We need the deck that carries the tail wheel unit of a driverless forklift and passes its load into the chassis. Datum: truck centreline, tail end y 0, floor z 0.

- Ribs: inner faces at x ±310, from y 66 forward past the deck.
- Cross wall: y 400 to 415, top at z 350.
- Wheel unit: its 20 mm plate bolts up against z 350 with six M12 at x ±92, y 96, 220 and 353. The screws go in from above.
- Steering gearbox: 115 square at (0, 320), standing up through the deck.
- Ballast: 267 kg stands on top, held by two M20 rods at (±230, 160).

The wheel unit pushes up with 12 kN. Indoor use, painted. 120 a year.

The deck is a 25 mm S355 plate, laser-cut, drilled and tapped, and welded to both ribs and the cross wall. It fills the 620 between the ribs and runs to y 425, which leaves a 10 mm ledge past the wall for the weld.

A 140 × 298 window lets the gearbox through, with 12.5 mm a side. It runs on over the wheel unit to y 86. Its corners have R14.

The window sets the thickness. Taken as a beam resting on the ribs, the deck sees 6,000 N × 218 mm = 1,308 N m. Only 66 + 41 = 107 mm of plate is left beside the window. Without help from the unit's own plate, that gives 1,308,000 / (107 × 25² / 6) = 117 MPa, a third of the yield stress.

The M12 holes are 13.5, so the unit can be shifted into place. The rod holes are tapped M20 through the full 25, so no nut is needed underneath.

The model, in CadQuery:

```python
"""Tail deck. x and y are the truck's; z 0 is the deck's underside, 350 above the floor."""

import cadquery as cq

SIDES = (1, -1)
DECK_T = 25
RIB_X = 310
CROSS_Y = 400
TAIL_RODS = [(-230, 160), (230, 160)]
TAIL_Y = 158
STEER_M = 3
STEER_Z = 90
PINION_Z = 18
STEER_CD = STEER_M * (STEER_Z + PINION_Z) / 2
DECK_BOLTS = [(s * 92, y) for y in (62, -62, -195) for s in SIDES]


def both(half):
    """A right half of an outline, completed by its mirror image."""
    return [*half, *[(-x, y) for x, y in reversed(half) if x]]


deck_window = (
    cq.Workplane("XY")
    .center(0, TAIL_Y + (STEER_CD + 64 - 72) / 2)
    .rect(2 * 70, STEER_CD + 64 + 72)
    .extrude(DECK_T)
    .edges("|Z")
    .fillet(14)
)

deck = (
    cq.Workplane("XY")
    .polyline(both([(135, 20), (165, 66), (RIB_X, 66), (RIB_X, CROSS_Y + 25)]))
    .close()
    .extrude(DECK_T)
    .cut(deck_window)
    .faces(">Z")
    .workplane(origin=(0, 0, DECK_T))
    .pushPoints([(x, TAIL_Y - y) for x, y in DECK_BOLTS])
    .hole(13.5)
    .faces(">Z")
    .workplane(origin=(0, 0, DECK_T))
    .pushPoints(TAIL_RODS)
    .hole(20)
)

result = deck
```
